- Fixed half of a shear valve; joins or parts two liquid lines at up to 41 MPa. Solvents and salt buffers.
- Datum: its sealing face, z 0. A PEEK seat 3.2 mm across turns on it under 410 N. The seat's groove is 0.46 mm wide and reaches 1.13 mm to both sides of the axis.
- Bolts to a 34 mm housing: six M3 threads on a 13 mm radius, at 30 degrees and every 60 on.
- Two 2 mm pegs in the housing, same radius, at 60 and 240 degrees, stand out 2.8 mm.
- Lines are 1/16 inch in 10-32 coned ports, 11 mm deep: one along the axis, one radial at 0 degrees.
- Little dead volume.
- 1,200 a year.

The seat needs a flat face, so the face is left open with nothing standing beside it: it can be ground and lapped in one plane. The body is 316 for the buffers, turned, then drilled and milled.

Two 0.4 mm holes break the face, one on the axis and one 0.9 mm out, both narrower than the groove. Behind them 0.5 mm passages lead to the ports. The flange is 8 mm thick with the radial port at mid-depth, which leaves 1.6 mm of steel on each side of its 4.83 mm thread. The axial port is 11 mm deep and cannot fit in 8 mm, so a 15 mm boss carries it out to 16.5 mm. The radial passage ends 0.5 mm short of the axial one.

At 0 degrees the radial port passes midway between two screws. The opposite peg holes, 3.5 mm deep, let the head on in two positions only, half a turn apart.

The model, in OpenSCAD:

```openscad
// Valve head. Its sealing face, z 0 in the brief, is drawn at z = 32; the boss points to +z.

$fn = 96;
eps = 0.01;

CLEAR = 3.4;  // M3 screws
PORT_D = 4.83;
PORT_CORE = 4.05;
PORT_THREAD = 4.7;
PORT_CONE = 6;
PORT_ANGLE = 40;
PORT_PILOT = 1.65;
PORT_DEEP = 11;  // the tube stops 2.2 beyond the ferrule
PASSAGE = 0.5;
SLIP = 0.05;
VALVE_D = 34;
HEAD_END = 40;
HEAD_EDGE = 0.5;
BOSS_D = 15;
BOSS_END = 48.5;
SIDE_PORT_Z = 36;
FACE_Z = 32;
FACE_EDGE = 0.2;
VALVE_CIRCLE = 13;
PORT_RADIUS = 0.9;
FACE_HOLE = 0.4;
FACE_HOLE_DEEP = 3;
PEG_D = 2;
PEG_HOLE_DEEP = 3.5;

HEAD_SCREWS = [30:60:330];
HEAD_PEGS = [60, 240];
HEAD = [
    [VALVE_D - 2 * FACE_EDGE, FACE_Z],
    [VALVE_D, FACE_Z + FACE_EDGE],
    [VALVE_D, HEAD_END - HEAD_EDGE],
    [VALVE_D - 2 * HEAD_EDGE, HEAD_END],
    [BOSS_D, HEAD_END],
    [BOSS_D, BOSS_END - HEAD_EDGE],
    [BOSS_D - 2 * HEAD_EDGE, BOSS_END]
];
SIDE_REACH = VALVE_D / 2 - PORT_RADIUS;

function point(d) = d / 2 / tan(59);

// How far under a port's mouth its cone is d across.
function cone_deep(d) = PORT_CONE + (PORT_CORE - d) / 2 / tan(PORT_ANGLE / 2);

// The room of a hole that goes down from z = 0, from its (diameter, depth) points.
module hole(outline) {
    rotate_extrude()
        polygon(concat(
            [[0, eps], [outline[0][0] / 2, eps]],
            [for (p = outline) [p[0] / 2, -p[1]]]
        ));
}

module drilled(d, depth) {
    hole([[d, depth], [0, depth + point(d)]]);
}

module port(reach) {
    hole([
        [PORT_D, PORT_THREAD],
        [PORT_CORE, PORT_THREAD],
        [PORT_CORE, PORT_CONE],
        [PORT_PILOT, cone_deep(PORT_PILOT)],
        [PORT_PILOT, PORT_DEEP],
        [PASSAGE, PORT_DEEP],
        [PASSAGE, reach],
        [0, reach + point(PASSAGE)]
    ]);
}

// All of the head but the port on the axis: a flat face that is open to the lap, with two passages,
// the side port and the screw holes. The pegs let it on in the two working positions only.
module wet_end() {
    difference() {
        rotate_extrude($fn = 192)
            polygon(concat(
                [[0, FACE_Z]],
                [for (p = HEAD) [p[0] / 2, p[1]]],
                [[0, BOSS_END]]
            ));

        translate([VALVE_D / 2, 0, SIDE_PORT_Z])
            rotate([0, 90, 0])
                port(SIDE_REACH);

        for (passage = [[0, FACE_HOLE_DEEP], [PORT_RADIUS, SIDE_PORT_Z - FACE_Z]])
            translate([passage[0], 0, FACE_Z])
                rotate([180, 0, 0])
                    drilled(FACE_HOLE, passage[1]);

        for (a = HEAD_PEGS)
            rotate([0, 0, a])
                translate([VALVE_CIRCLE, 0, FACE_Z])
                    rotate([180, 0, 0])
                        drilled(PEG_D + SLIP, PEG_HOLE_DEEP);

        for (a = HEAD_SCREWS)
            rotate([0, 0, a])
                translate([VALVE_CIRCLE, 0, FACE_Z - 1])
                    cylinder(d = CLEAR, h = HEAD_END - FACE_Z + 2);
    }
}

difference() {
    wet_end();
    translate([0, 0, BOSS_END])
        port(BOSS_END - FACE_Z - FACE_HOLE_DEEP);
}
```
